The cap closes the back of a tailstock and takes the feed screw's thrust: 1,000 N rearward in work, 3,200 N when someone leans on the wheel. All positions are measured rearward from the body's rear face, on the quill's axis.

The body offers a 28 mm counterbore, 2.5 mm deep, and three M4 holes tapped 12 mm deep on a 36 mm circle, one at the top. Its face is 48 mm wide and reaches 29 mm above the axis. The quill's tail, 24.99 mm across, comes back to 5 mm. A flanged bush, 12 mm outside and 7 mm long with an 18 x 1 mm flange, must present its thrust face at 4.5 mm. A thrust washer, 20 mm across, rests on the cap at 12 mm. The wheel's hub turns round that washer with a 20.6 mm recess and starts at 10.4 mm.

Dry and dusty; 3,000 needed yearly.

At 3,200 N each M4 screw carries 1,070 N, about 120 MPa, so three are enough. The cap is aluminium 6061-T6, turned from bar and anodised. The spigot and the bush's seat are cut in one chucking, because together they set the feed screw on the quill's axis.

The cap is 44 mm across, inside the body's 48 mm face, and 10 mm thick. The 27.97 mm spigot is 2 mm long and stays clear of the counterbore's floor. A 25.4 mm recess lets the quill's tail in, with 0.2 mm all round and 0.5 mm at the end. Its floor, at 5.5 mm, backs the bush's flange.

A 20 mm boss, 2 mm high, carries the thrust washer inside the wheel's hub and lengthens the bush's seat. The screw heads sit in milled notches 8 mm wide and 4.5 mm deep, open at the rim. That leaves 5.5 mm under each head, and an M4 x 16 screw reaches 10.5 mm into the body.

The part in OpenSCAD (millimetres):

```openscad
// Rear cap.

$fn = 96;

PLAY = 0.03;  // running fits, off the shaft
EDGE = 0.5;  // broken edges
CAP_D = 44;
CAP_T = 10;
NOTCH_W = 8;
NOTCH_DEPTH = 4.5;
CAP_SCREWS = 3;
CAP_CIRCLE = 36;
CAP_TURN = 180;
CAP_HOLE = 4.5;
SPIGOT_D = 28;
SPIGOT_L = 2;
RECESS_D = 25.4;  // the recess takes the quill's tail
CAP_BOSS_D = 20;
CAP_BOSS_L = 2;
BUSH_D = 12;
BUSH_L = 7;
BUSH_FLANGE_T = 1;
BUSH_SEAT = CAP_T + CAP_BOSS_L - EDGE - (BUSH_L - BUSH_FLANGE_T);
eps = 0.01;

// The turned cap: spigot below, boss above, bored for the bush.
module body() {
    spigot_r = (SPIGOT_D - PLAY) / 2;
    rotate_extrude()
        polygon([
            [RECESS_D / 2, -SPIGOT_L],
            [spigot_r - EDGE, -SPIGOT_L],
            [spigot_r, -SPIGOT_L + EDGE],
            [spigot_r, 0],
            [CAP_D / 2, 0],
            [CAP_D / 2, CAP_T - EDGE],
            [CAP_D / 2 - EDGE, CAP_T],
            [CAP_BOSS_D / 2, CAP_T],
            [CAP_BOSS_D / 2, CAP_T + CAP_BOSS_L],
            [BUSH_D / 2, CAP_T + CAP_BOSS_L],
            [BUSH_D / 2, BUSH_SEAT + BUSH_FLANGE_T],
            [BUSH_D / 2 + BUSH_FLANGE_T, BUSH_SEAT],
            [RECESS_D / 2, BUSH_SEAT]
        ]);
}

// A slot for the screw's head, open at the cap's rim.
module notch() {
    translate([0, 0, CAP_T - NOTCH_DEPTH])
        linear_extrude(NOTCH_DEPTH + eps)
            hull()
                for (x = [CAP_CIRCLE / 2, CAP_D - CAP_CIRCLE / 2])
                    translate([x, 0])
                        circle(d = NOTCH_W);
}

difference() {
    body();
    for (i = [0 : CAP_SCREWS - 1])
        rotate([0, 0, CAP_TURN + i * 360 / CAP_SCREWS]) {
            notch();
            translate([CAP_CIRCLE / 2, 0, -eps])
                cylinder(d = CAP_HOLE, h = CAP_T + 2 * eps);
        }
}
```
